The control box of a sprue picker needs its removable lid. A tray already forms the back, top and bottom. It is 83 mm wide outside and 244 mm high, and its top and bottom reach 60.5 mm forwards from its back, where their corners are rounded to 5.3 mm radius. The lid closes the front and both sides.

Datum: the box's front, 86 mm wide, from its upper left corner. The mains switch needs a cut-out 22 wide and 28.5 high, centred 25 right and 26 down. The fuse holder (8 mm) sits at 63 and 26, the alarm lamp (12 mm) at 69 and 64. A 34 mm buzzer is glued behind the front at 30 and 68 and must be heard. The tray has M3 nuts in both sides, 11 mm from its back, 26 and 218 mm down.

There is 230 V inside, so the lid must be earthed. Oily workshop air. 300 a year.

A U of sheet steel with two bends covers front and sides in one piece. I use 1.5 mm DC01, laser cut, bent and powder coated. All the cut-outs come in the same laser run, so 300 a year need no press tool.

Inside, the U is 83 mm wide, the same as the tray, so its sides must spring open a little over the paint. It is 62 mm deep and 244 mm high, flush with the tray's top and bottom. The bends have 5 mm inner radius, which gives the box soft front edges.

Switch, fuse holder and lamp get cut-outs to their sizes, the round ones with 0.2 mm of play. For the buzzer I cut 19 holes of 3 mm: one in the middle and two rings of 7 and 14 mm radius. All of them lie within the buzzer's 34 mm, so it covers them from behind.

Two 3.4 mm holes in each side meet the tray's nuts. A 4 mm hole in the right side takes an earth stud. This M4 stud must be pressed in before the lid is coated, with its thread and a 10 mm circle of sheet round it masked on the inside, or the paint may insulate the lid from its earth tag.

The model, in CadQuery:

```python
"""Control lid. The front's upper left corner is at x -30, y -108, z -36; x runs to the right, y to the back and z up."""

import math
import cadquery as cq

CLEAR = {3: 3.4, 4: 4.5, 5: 5.5, 6: 6.6, 8: 9, 10: 11, 12: 13.5}  # ISO 273 clearance holes
THIN = 1.5
PAD_Y = 46
BOX_X = (-30, 56)
BOX_FRONT = -108
BOX_Z = (-280, -36)
LID_R = 5
LID_SCREWS = [(-PAD_Y - 11, z) for z in (-62, -254)]
SWITCH_AT, FUSE_AT, LAMP_AT, BUZZER_AT = (-5, -62), (33, -62), (39, -100), (0, -104)
LID_EARTH_AT = (-88, -48)

SOUND_HOLES = [
    (BUZZER_AT[0] + r * math.cos(k * 2 * math.pi / n), BUZZER_AT[1] + r * math.sin(k * 2 * math.pi / n))
    for r, n in ((0, 1), (7, 6), (14, 12))
    for k in range(n)
]

width, depth, height = BOX_X[1] - BOX_X[0], -PAD_Y - BOX_FRONT, BOX_Z[1] - BOX_Z[0]

inside = (
    cq.Workplane("XY", origin=(BOX_X[0] + THIN, BOX_FRONT + THIN, BOX_Z[0]))
    .box(width - 2 * THIN, depth - THIN, height, centered=False)
    .edges("|Z and <Y")
    .fillet(LID_R)
)
lid = (
    cq.Workplane("XY", origin=(BOX_X[0], BOX_FRONT, BOX_Z[0]))
    .box(width, depth, height, centered=False)
    .edges("|Z and <Y")
    .fillet(LID_R + THIN)
    .cut(inside)
)

# Front: switch, fuse, lamp and buzzer
lid = (
    lid.copyWorkplane(cq.Workplane("XZ", origin=(0, BOX_FRONT, 0)))
    .pushPoints([SWITCH_AT])
    .rect(22, 28.5)
    .cutBlind(-2 * THIN)
    .pushPoints([FUSE_AT])
    .hole(8.2, 2 * THIN)
    .pushPoints([LAMP_AT])
    .hole(12.2, 2 * THIN)
    .pushPoints(SOUND_HOLES)
    .hole(3, 2 * THIN)
)

# Sides: lid screws through both, earth on the right
lid = (
    lid.copyWorkplane(cq.Workplane("YZ", origin=(BOX_X[1], 0, 0)))
    .pushPoints(LID_SCREWS)
    .hole(CLEAR[3])
    .pushPoints([LID_EARTH_AT])
    .hole(4, 2 * THIN)
)

result = lid
```
